- Protects the end grain of a wooden rule and forms the exact end of its scale. Two per rule, so 40,000 a year.
- Datum: x = 0 at the outer end face, which is the zero or the 1000 mm mark.
- The leg is 17.5 mm wide and 4.8 mm thick; its end can be cut down to suit. The tip must finish flush with both faces.
- When the rule folds, the tip passes over a neighbouring plate with 0.2 mm to spare.
- At this end, scale lines are cut in the wood only, so every millimetre covered is lost to the reader.
- Fixings in stock: 1.5 mm brass rivets, 4.8 mm long, with 90° heads of 2.1 mm at both ends.
- It meets knocks, drops on its end, and damp hands.

A channel wraps the end and both faces in one piece. It is bent from 0.5 mm brass strip, C260, in a progressive die with two bends, then drilled in line so that the holes in both flanges agree.

The strip is thin so that the leg keeps a 3.8 mm tongue. It still takes the rivets' countersinks, which are 0.3 mm deep and leave 0.2 mm of straight hole. The inside radius is 0.6 mm, a little over the thickness.

The flanges reach x = 7. The two rivets sit at x = 3.7, 5.5 mm to each side of the middle. Their countersinks start at x = 2.65, clear of the bends, which end at 1.1, and leave 2.25 mm of flange behind them. The price is seven lost millimetre lines at each end.

CAD program (FreeCAD, mm):

```python
"""Tip. A channel round the end of an outer leg; its back is the end of the scale."""

import FreeCAD as App
import Part
from FreeCAD import Vector

WIDTH = 17.5
THICK = 4.8
TIP = 7
TIP_T = 0.5
TIP_BEND = 0.6
TIP_RIVETS = [(3.7, y) for y in (-5.5, 5.5)]
RIVET_HOLE = 1.5
RIVET_HEAD = 2.1


def rounded_box(x, thick, radius):
    box = Part.makeBox(TIP, WIDTH, thick, Vector(x, -WIDTH / 2, -thick / 2))
    back = [
        e
        for e in box.Edges
        if all(abs(v.X - x) < 1e-6 for v in e.Vertexes) and abs(e.CenterOfMass.y) < 1e-6
    ]
    return box.makeFillet(radius, back)


channel = rounded_box(0, THICK, TIP_BEND + TIP_T)
inside = rounded_box(TIP_T, THICK - 2 * TIP_T, TIP_BEND)
part = channel.cut(inside)

for x, y in TIP_RIVETS:
    part = part.cut(Part.makeCylinder(RIVET_HOLE / 2, THICK + 2, Vector(x, y, -THICK / 2 - 1)))
    for face in (1, -1):
        # a 90 degree countersink is as deep as its radius
        head = Part.makeCone(
            RIVET_HEAD / 2,
            0,
            RIVET_HEAD / 2,
            Vector(x, y, face * THICK / 2),
            Vector(0, 0, -face),
        )
        part = part.cut(head)

result = part
Part.show(result)
```
